A fluoropolymer feed tube, 8 mm across, slopes 30° down through a condenser into the evaporating flask. Distillate that settles on it would run along it back into the flask, and this part must make it drop off above the receiver instead. For that, its upper face lies 46 mm from the tube's upper end. It has to stay put on the smooth tube without glue, and leave with it through a ground socket whose narrowest bore is 15 mm. Hot water, ethanol and acetone vapours surround it; the load is only the weight of drops. Yearly need: 2,000.

Liquid creeping down a sloping tube needs an edge that it cannot pass, so a flat ring is enough. I turn it from FEP, which the solvents leave alone.

The socket sets the diameter. At 14 mm the ring passes the 15 mm bore with 0.5 mm a side, and still stands 3 mm out from the tube all round, so a drop gathers at its lowest point and falls.

The bore is 7.8 mm on an 8 mm tube. Both give a little, and that 0.2 mm of stretch holds the ring where it is pushed, with no groove or glue to trap liquid. Two millimetres of thickness keep it square on the tube.

The part in CadQuery (millimetres):

```python
"""Drip ring, in its place on the feed tube: z runs down the tube's axis, from the upper end at -182."""

import cadquery as cq

FEED_TUBE = (-182, 215, 8, 1)  # from, to, diameter, wall
DRIP_RING = (FEED_TUBE[2] - 0.2, 14, -136, -134)  # throws off what runs down the feed tube


def tube(bore, d, z0, z1):
    return cq.Workplane("XY", origin=(0, 0, z0)).circle(d / 2).circle(bore / 2).extrude(z1 - z0)


result = tube(*DRIP_RING)
```
